- Shelf across the rear end of a submersible's cabin, for two oxygen bottles and a reserve battery.
- Datum: the hull's axis, at the station where the rear head starts to curve; x runs aft. The shelf's top is 390 mm below the axis.
- Inside of the head: 520.7 mm radius, rounded to 168.3 mm, then a crown of 707.3 mm radius. The head's plate starts at x = -80 and is fitted out before it joins the hull.
- Bottles: 203 mm across, 18 kg each, upright at x = 30, 190 mm either side of the centre.
- Battery: 166 mm fore and aft by 126 mm across, 9.5 kg, centred between them, on two M5 screws 182 mm apart fore and aft.
- An upright plate for the bottles' straps, 665 mm wide, is welded along the shelf's front at x = -78.
- The bilge below must stay within reach.
- One a year; damp.

The shelf can use the head itself as its support. I cut its outline to follow the head's inside at that height, about 680 mm wide toward the front and 205 mm at the rear, and weld it along both curved edges. No legs or brackets are needed. Behind x = 0 each side is sixteen short straight cuts, which leave a gap of about 0.5 mm at most to the head; four would leave up to 4.4 mm, too wide for a sound fillet weld.

It runs from x = -78 to x = 170. All of it lies inside the head, so it is welded in while that is still open. But square front corners would end 2 mm from the seam where the head is then welded to the hull from both sides, and the inner bead on 12.7 mm plate reaches about 5 mm either way. So both corners are cut off by 20 x 20 mm, and this weld can run past them unbroken. The strap plate's lower corners would still stand only 8 mm from the head beside that seam, so I ask that plate's designer to cut them off by 20 x 20 mm too; its foot is then 625 mm long, and fits on the shelf's front edge of 639 mm. The front edge is straight for the strap plate. Each bottle's outer side comes to 292 mm from the centre, where the shelf reaches 335 mm, so the bottles stand close to the welded edge.

The load is about 450 N in all, and 4.76 mm mild steel also gives thread for the battery's two M5 screws. A 140 x 100 mm hole with rounded corners lies under the battery: lift that out, and a hand reaches the bilge. The curve is free with laser cutting; only the two threads are drilled and tapped afterwards.

The model, in build123d:

```python
"""Bottle shelf. x runs aft, with the brief's datum at x = 2990; z = 0 is the shelf's underside, 394.76 mm below the hull's axis."""

import math
from build123d import *

T5 = 4.76
T6 = 6.35
T13 = 12.7
AXIS_Z = 690
HULL_R, WALL = 533.4, T13  # wall
AFT_X = 2990
KNUCKLE_R = 181
CROWN_R = 720
RESERVE = (166, 126, 175)
RACK_X = 2912
SHELF_Z = 300
SHELF_X1 = 3160
SHELF_SNIPE = 20  # the weld between head and hull runs past the front corners
SHELF_STEPS = 16  # straight cuts along each curved edge
SHELF_HOLE = (140, 100)
BOTTLE_D = 203.2


def cos(a):
    return math.cos(math.radians(a))


def leg(hypotenuse, other):
    return math.sqrt(hypotenuse**2 - other**2)


CROWN_ANGLE = math.degrees(math.asin((HULL_R - KNUCKLE_R) / (CROWN_R - KNUCKLE_R)))
CROWN_BACK = (CROWN_R - KNUCKLE_R) * cos(CROWN_ANGLE)


def holes(points, d):
    with Locations(*points):
        Circle(d / 2, mode=Mode.SUBTRACT)


def feet(size):
    """A cased unit's two screws."""
    return [(side * (size[0] / 2 + 8), 0) for side in (-1, 1)]


STRAP_R = BOTTLE_D / 2
OXYGEN_X = RACK_X + T6 + STRAP_R
SHELF_HOLES = [(OXYGEN_X + x, y) for x, y in feet(RESERVE)]


def shelf_edge(x):
    """Where the shelf's underside meets the aft head."""
    past, knuckle = max(0, x - AFT_X), KNUCKLE_R - WALL
    r = HULL_R - KNUCKLE_R + leg(knuckle, past) if past < knuckle * cos(CROWN_ANGLE) else leg(CROWN_R - WALL, CROWN_BACK + past)
    return x, leg(r, AXIS_Z - SHELF_Z + T5)


stations = [RACK_X + SHELF_SNIPE] + [AFT_X + k * (SHELF_X1 - AFT_X) / SHELF_STEPS for k in range(SHELF_STEPS + 1)]
with BuildPart() as shelf:
    with BuildSketch():
        Polygon((SHELF_X1, 0), *map(shelf_edge, stations[::-1]), (RACK_X, shelf_edge(RACK_X)[1] - SHELF_SNIPE), (RACK_X, 0), align=None)
        mirror(about=Plane.XZ)
        with Locations((OXYGEN_X, 0)):
            RectangleRounded(*SHELF_HOLE, 20, mode=Mode.SUBTRACT)  # a hand hole to the bilge, under the reserve battery
        holes(SHELF_HOLES, 5)  # tapped
    extrude(amount=T5)

result = shelf.part
```
